A water tube with jets runs across the front of a dredger's hood. Its ends lie in notches in the top of the hood's end plates, which take the knocks. Two clamps hold it down in them and keep it from sliding or turning, so the jets hold their aim.

Origin: the tube's axis; y to the rear, z up.
- Tube: 25 outside, wall 3.
- Hood roof: 4 mm sheet, its top face at z −5, its front edge at y 22. It has a 9 mm hole at y 37 for the clamp's M8 bolt, with a nut below.
- The hose at the tube's end can twist it with 6 N·m.

The jets' aim is set once the tube is in place, from the front and with a spanner. The clamp threads onto the tube's end before the tube is fitted. Silty water; 120 a year.

The clamp has to reach from a roof bolt to a tube ahead of the roof's edge. One flat profile does that, cut by laser from 20 mm stainless 304 and stood on edge.

A ring of radius 21 surrounds the tube with a bore of 25.4 and ends 1 ahead of the roof's edge. A tail, 14 high, lies on the roof and takes the M8 bolt through a 9 mm hole at y 37. With 20 of width, 5.5 is left on each side of that hole.

The ring stays closed, since it slides over the tube's end. A set bolt in an M8 thread at its front locks the tube once the jets are aimed. At 3 kN and a friction of 0.15, on bolt and bore, one clamp holds 2 × 3000 × 0.15 × 0.0125 = 11 N·m against 6. Both holes run in from the plate's edge and are drilled after cutting. The bore is cut at 24 and then bored to 25.4: through 20 mm a laser's cut can taper by 0.3, and the tube has only 0.4 of play.

The part in CadQuery (millimetres):

```python
"""Bar clamp. Here x runs to the rear, y up and z along the tube, whose axis lies at x 98, y 270."""

import cadquery as cq

CLEAR = {4: 4.5, 5: 5.5, 6: 6.6, 8: 9, 10: 11, 12: 13.5}
HOOD_TOP = 265
BAR_D = 25
BAR_AT = (98, 270)
BAR_CLAMP_T = 20
BAR_BOLT_Y = 135

CLAMP_R, CLAMP_TAIL = 21, 14

ring = cq.Workplane("XY").moveTo(*BAR_AT).circle(CLAMP_R).extrude(BAR_CLAMP_T / 2, both=True)
tail = (
    cq.Workplane("XY")
    .moveTo(BAR_AT[0], HOOD_TOP)
    .rect(BAR_BOLT_Y + 13 - BAR_AT[0], CLAMP_TAIL, centered=False)
    .extrude(BAR_CLAMP_T / 2, both=True)
)
bore = cq.Workplane("XY").moveTo(*BAR_AT).circle(BAR_D / 2 + 0.2).extrude(BAR_CLAMP_T, both=True)
bolt_hole = (
    cq.Workplane("XZ", origin=(BAR_BOLT_Y, HOOD_TOP, 0))
    .circle(CLEAR[8] / 2)
    .extrude(-CLAMP_TAIL)
)
screw_hole = cq.Workplane("YZ", origin=(*BAR_AT, 0)).circle(8 / 2).extrude(-(CLAMP_R + 1))

clamp = ring.union(tail).cut(bore).cut(bolt_hole).cut(screw_hole)

result = clamp
```
